A vacuum pump of 61 kg stands on eight legs whenever it is off its chamber. Design the leg; the floor is the datum.
- The pump's rim has its underside 89 mm above the floor, with an M12 thread 23 mm deep for each leg, on a radius of 139 mm.
- Room round the leg: a cooling tube reaches out to radius 120 mm, and the rim ends at radius 158 mm.
- Load: 75 N each when all eight share the weight, and 600 N if the pump is set down on one.
- A stand or shipping crate is bolted to the leg from below with an M10 screw.
- The torque of a rotor burst goes into the chamber, not into the legs.
- Workshop air and cleaning fluids.
- 3,200 a year.

The leg sets the pump's height, so its body is 89 mm long between the floor and a flat shoulder under the rim. It is turned from C45 hexagon bar and nickel-plated against rust. The bar's own flats, 27 mm across, take the spanner, so nothing has to be milled. Its corners reach 15.6 mm from the centre, inside the 19 mm free on either side.

The M12 stud is 20 mm long in a thread 23 mm deep, so the shoulder seats before the stud touches bottom. A relief 3 mm wide and 9.4 mm across lets the thread run out clear of the shoulder.

The foot has an M10 thread 16 mm deep for the stand or crate, and a chamfer round its edge that takes 2.5 mm off the corners and 0.4 mm off the flats. Strength does not set the size: 600 N on the 460 mm² left at the foot is 1.3 MPa.

The model, in build123d:

```python
"""Leg."""

from collections import namedtuple
from math import cos, radians
from build123d import *

LEG_H = 89
LEG_AF = 27
STUD_M, STUD_L, STUD_NECK, RELIEF_W, ANCHOR_M, ANCHOR_L = 12, 20, 9.4, 3, 10, 16
Thread = namedtuple("Thread", "pitch clear counterbore head key")
M = {2.5: Thread(0.45, 2.9, 5, 4.5, 2), 3: Thread(0.5, 3.4, 6, 5.5, 2.5), 4: Thread(0.7, 4.5, 8, 7, 3), 5: Thread(0.8, 5.5, 10, 8.5, 4),
     6: Thread(1, 6.6, 11, 10, 5), 8: Thread(1.25, 9, 15, 13, 6), 10: Thread(1.5, 11, 18, 16, 8), 12: Thread(1.75, 13.5, 20, 18, 10)}
TAP = {2.5: 5.5, 3: 6, 4: 9.5, 5: 11, 6: 12, 8: 18, 12: 23}  # depths of blind threads
FLIP = Rot(180, 0, 0)
HANG = (Align.CENTER, Align.CENTER, Align.MAX)


def section(*corners, datum=0):
    """Half section of a round piece. A corner is (r, z), or (r, z, chamfer or fillet, size)."""
    with BuildSketch(Plane.XZ, mode=Mode.PRIVATE) as sketch:
        with BuildLine():
            Polyline([(r, z - datum) for r, z, *_ in corners], close=True)
        make_face()
        for r, z, blend, size in (corner for corner in corners if len(corner) > 2):
            blend(sketch.vertices().sort_by_distance((r, z - datum))[0], size)
    return sketch.sketch


def tap_drill(m, depth, pitch=None):
    """Diameter and depth of the core hole under a blind thread."""
    pitch = pitch or M[m].pitch
    return round(m - pitch + 0.01, 1), depth + 2 * pitch


def tapped(m, depth=None, pitch=None):
    """Blind threads at the current locations."""
    depth = depth or TAP[m]
    core, reach = tap_drill(m, depth, pitch)
    Cylinder(m / 2, depth, align=HANG, mode=Mode.SUBTRACT)
    Cylinder(core / 2, reach, align=HANG, mode=Mode.SUBTRACT)


def leg_section():
    corner = LEG_AF / 2 / cos(radians(30)) + 0.5
    return section((0, 0), (corner, 0, chamfer, 3), (corner, LEG_H), (STUD_NECK / 2, LEG_H), (STUD_NECK / 2, LEG_H + RELIEF_W),
                   (STUD_M / 2, LEG_H + RELIEF_W), (STUD_M / 2, LEG_H + STUD_L, chamfer, 1.2), (0, LEG_H + STUD_L))


with BuildPart() as leg:
    revolve(leg_section())
    with BuildSketch():
        RegularPolygon(LEG_AF / 2, 6, major_radius=False)
    extrude(amount=LEG_H + STUD_L, mode=Mode.INTERSECT)
    with Locations(FLIP):  # for a stand or crate; the inlet's bolts take the torque of a rotor crash
        tapped(ANCHOR_M, ANCHOR_L)

result = leg.part
```
